- Closes the rear of a tracked underwater chassis, and carries the cage's rear legs and the foot of a tether post.
- Datum: the bar's middle; x runs across the machine.
- Two lengthwise frame rails, 31.75 mm square, end against its front face at x = ±242, level with it.
- The cage's legs stand 3 mm behind its rear face. Their M4 screws come in at x = ±254, at mid-height, and nobody can reach behind them.
- The post's foot sits on top at x = 0. Two M5 U-bolts at x = ±25 pass under the bar; they are 34 mm wide inside.
- The cage's side walls are 527 mm apart inside.
- Load: a stay takes most of a snagged tether's pull, which leaves about 150 N rearward at the foot.
- Salt water and silt. 100 a year.

The load is small: 150 N midway between rails 484 mm apart gives 18 N m, or about 10 MPa in a 31.75 mm square tube with a 1.6 mm wall. The interfaces choose the section. This tube matches the rails face to face, gives the post's foot a flat seat and fits inside the 34 mm U-bolts.

It is S355, sawn to 522 mm, which leaves 2.5 mm to each cage wall. The ends stay open, so water runs out without drain holes.

A 1.6 mm wall holds little more than two turns of an M4 thread. Two 6 mm holes in the rear face therefore take blind rivet nuts, which are set from outside. They lie 7 mm from the ends, where the cage's legs come down. Powder coats the outside, and wax protects the bore.

The part in CadQuery (millimetres):

```python
"""Rear crossbar. z = 0 is its left end, and z runs across the machine, as the brief's x does; here x is forward and y up."""

import cadquery as cq

RIVET_NUT_D = 6
TUBE = 31.75
WALL = 1.6
TUBE_R = 3.5
CROSSBAR_W = 522
LEG_SCREW_X = 254


def holes(body, plane, spots, d, depth):
    """Cuts holes into the face that the plane lies on."""
    return body.cut(cq.Workplane(plane).pushPoints(spots).circle(d / 2).extrude(-depth))


def tube(length, w=TUBE, h=TUBE, wall=WALL, r=TUBE_R):
    outer = cq.Workplane("XY").rect(w, h).extrude(length).edges("|Z").fillet(r)
    inner = cq.Workplane("XY").rect(w - 2 * wall, h - 2 * wall).extrude(length).edges("|Z").fillet(r - wall)
    return outer.cut(inner)


part = tube(CROSSBAR_W)
part = holes(
    part,
    cq.Plane(origin=(-TUBE / 2, 0, CROSSBAR_W / 2), xDir=(0, 0, 1), normal=(-1, 0, 0)),
    [(LEG_SCREW_X, 0), (-LEG_SCREW_X, 0)],
    RIVET_NUT_D,
    WALL + 1,
)

result = part
```
